A small loudspeaker sits behind a perforated plastic grille, in a housing that also holds a microphone. Sound from its front should all leave through the grille, and none should leak back inside.

- Speaker front: 20 × 38 mm with R6 corners. Its flat rim is 2.5 mm wide, round a recessed cone.
- Two screws fix the speaker on posts, which leaves 1.0 mm between its rim and the grille's flat back.
- The screws should not have to bend the speaker's frame to close the seal.
- It must stay in place on the grille while the speaker is fitted.
- It should also keep the frame from buzzing against the grille.
- We use 60,000 a year.

What is needed is a soft frame that fills a 1.0 mm gap with little force. Foam sheet 1.5 mm thick is squeezed by a third, enough to follow small errors in the gap, yet soft enough not to strain the speaker's frame. It also parts the speaker from the grille, so neither can buzz on the other.

The outline repeats the speaker's, 20 × 38 mm with R6 corners, so it can be placed by eye. The band is 3 mm wide on a 2.5 mm rim, and the extra 0.5 mm covers small errors in placing. The opening is 14 × 32 mm with R3 corners, which keeps the band even round the bends.

A flat ring of one thickness is cheapest cut from self-adhesive sheet with a steel-rule die. The adhesive side goes on the grille and holds it there until the speaker is screwed down.

The part in build123d (millimetres):

```python
"""Speaker gasket."""

from build123d import *

DRAFT = 0.5
SPEAKER_SIZE = (20, 38)
SPEAKER_CORNER = 6
GASKET = 1.5
GASKET_RIM = 3
CUT = Mode.SUBTRACT


def span(middle, size):
    return middle - size / 2, middle + size / 2


def across(axis, at):
    """The sketch plane square to an axis; it shows (y, z), (x, z) or (x, y)."""
    return {"x": Plane.YZ.offset(at), "y": Plane.XZ.offset(-at), "z": Plane.XY.offset(at)}[axis]


def drafted(sketch, to, angle=DRAFT, mode=Mode.ADD):
    """Extrudes a sketch as far as the coordinate `to`, its walls leaning in by the draft angle."""
    solids = []
    for face in sketch.sketch.faces():
        axis = Vector([abs(round(v)) for v in face.normal_at()])
        way = axis * (to - face.center().dot(axis))
        seat = Plane(face.center(), z_dir=way)
        flat = seat.to_local_coords(face)
        flat = flat if flat.normal_at().Z > 0 else -flat
        solid = Solid.extrude_taper(flat, (0, 0, way.length), angle) if angle else Solid.extrude(flat, (0, 0, way.length))
        solids.append((solid if solid.center().Z > 0 else solid.mirror(Plane.XY)).moved(seat.location))
    add(solids, mode=mode)


def block(axis, start, end, u, v, angle=DRAFT, mode=Mode.ADD, radius=0.0):
    """A rectangular pad or pocket over the ranges u and v."""
    with BuildSketch(across(axis, start)) as sketch:
        with Locations((sum(u) / 2, sum(v) / 2)):
            Rectangle(abs(u[1] - u[0]), abs(v[1] - v[0]))
        if radius:
            fillet(sketch.vertices(), radius)
    drafted(sketch, end, angle, mode)


with BuildPart() as gasket:
    block("z", 0, GASKET, span(0, SPEAKER_SIZE[0]), span(0, SPEAKER_SIZE[1]), 0, radius=SPEAKER_CORNER)
    block("z", 0, GASKET, *(span(0, size - 2 * GASKET_RIM) for size in SPEAKER_SIZE), 0, CUT, SPEAKER_CORNER - GASKET_RIM)

result = gasket.part
```
